What we need is the hard inside of a clamp's screw handle, 12,000 a year. A soft skin 1.3 thick is moulded over it afterwards, and must not creep round under a gloved hand.

Heights are from the flange on the steel spindle that the handle sits on. The spindle's shank above it is 22 long and 8 across, with a straight knurl that raises it to 8.3. It passes 3 N m.

The finished handle's outside radius is 9.6 at height 2, 8.5 at 13, 9.2 at 24, 10.7 at 34, 11.9 at 52, 11.2 at 67 and 9.8 at 77. The skin covers that whole length. A cap closes the top at 77, with a spigot 15 across and 4 deep. Sparks and knocks are normal.

Polypropylene is tough, cheap to mould and bonds with a soft skin, so the core is a single PP shot. Its outside follows the given profile, 1.3 smaller.

The bore is 7.9 for the first 20 mm, so the 8.3 knurl bites in. At 3 N m the knurl pushes with 723 N round some 520 mm², only 1.4 MPa. Above that the bore opens to a 15 mm hollow, which takes the cap's spigot and leaves walls of about 2 to 3.5 mm along most of its length, and up to 4.6 mm under the six lands, instead of a lump of 8 mm. 4.6 mm is still thick for PP, so the shot needs long packing, or the lands sink and the skin flashes over them. One pin, drawn from the top, forms both.

Six oval lands, 38 x 8.4, rise to the finished surface and key the skin against turning. The mould splits along the handle, and four of the lands face 30 degrees off its pull. Their sides must therefore flare by more than 30 degrees all round. A loft between two ellipses that grew equally in length and width would flare by 31 degrees at a land's middle and tips, but by only about 27 between them, an undercut of some 0.07 mm that would drag in the mould. Each land therefore grows faster in length than in width: it flares by 31 degrees at its middle and 55 at its tips. Measured square to its outline, that is 31 degrees or more all the way round, which leaves 1 degree of draft. It also makes a land some 41 long where it meets the surface, and the skin, which bonds to the PP, thins out over some 2.4 mm at each tip.

The model, in CadQuery:

```python
"""Handle core."""

from math import radians, tan
import cadquery as cq

EDGE = 0.5
SHANK_D = 8
GRIP = [(9.6, 2), (8.5, 13), (9.2, 24), (10.7, 34), (11.9, 52), (11.2, 67), (9.8, 77)]  # radius, height
SKIN, CORE_BORE, CORE_DRAFT, COLLAR_CROWN = 1.3, SHANK_D - 0.1, 0.5, 0.1
HOLLOW_D, HOLLOW_CONE = 15, (20, 34)
OVALS, OVAL_L, OVAL_W, OVAL_Z, OVAL_FLARE, OVAL_ROOT = 6, 38, 8.4, 52, 31, 3
OVAL_TIP_FLARE = 55  # more than at the middle, so that the loft flares by at least 31 all round
CAP_SPIGOT = 4
CAP_RIM, CAP_Z = GRIP[-1]


def handle_body(inset):
    return (
        cq.Workplane("XZ")
        .spline([(r - inset, z) for r, z in GRIP])
        .lineTo(0, CAP_Z)
        .lineTo(0, GRIP[0][1])
        .close()
        .revolve(360, (0, 0, 0), (0, 1, 0))
    )


def handle_ovals():
    """Six lands of the hard core that come up through the soft grip, flared for a split mould."""
    crest = max(r for r, z in GRIP) - EDGE
    root_grow, top_grow = [-2 * out * tan(radians(OVAL_FLARE)) for out in (-OVAL_ROOT, 1)]
    root_stretch, top_stretch = [-2 * out * tan(radians(OVAL_TIP_FLARE)) for out in (-OVAL_ROOT, 1)]
    oval = (
        cq.Workplane("YZ", origin=(crest - OVAL_ROOT, 0, OVAL_Z))
        .ellipse((OVAL_W + root_grow) / 2, (OVAL_L + root_stretch) / 2)
        .workplane(offset=OVAL_ROOT + 1)
        .ellipse((OVAL_W + top_grow) / 2, (OVAL_L + top_stretch) / 2)
        .loft(combine=False)
    )
    ovals = oval
    for i in range(1, OVALS):
        ovals = ovals.union(oval.rotate((0, 0, 0), (0, 0, 1), i * 360 / OVALS))
    return ovals


def handle_hollow():
    # the spindle's socket, and the hollow above it that keeps the walls even
    slope = tan(radians(CORE_DRAFT))
    low, high = HOLLOW_CONE
    seat = CAP_Z - CAP_SPIGOT
    return (
        cq.Workplane("XZ")
        .polyline([(0, 0), (CORE_BORE / 2, 0), (CORE_BORE / 2, low), (HOLLOW_D / 2 - (seat - high) * slope, high),
                   (HOLLOW_D / 2, seat), (HOLLOW_D / 2, CAP_Z), (0, CAP_Z)])
        .close()
        .revolve(360, (0, 0, 0), (0, 1, 0))
    )


def handle_collar():
    """The core's lower end, bare below the grip, crowned for draft."""
    radius, height = GRIP[0][0] - SKIN, GRIP[0][1]
    return (
        cq.Workplane("XZ")
        .polyline([(0, 0), (CORE_BORE / 2, 0), (radius, COLLAR_CROWN), (radius, height), (0, height)])
        .close()
        .revolve(360, (0, 0, 0), (0, 1, 0))
    )


hollow = True

core = (
    handle_ovals()
    .intersect(handle_body(0))
    .union(handle_body(SKIN))
    .union(handle_collar())
)
if hollow:
    core = core.cut(handle_hollow())

result = core
```
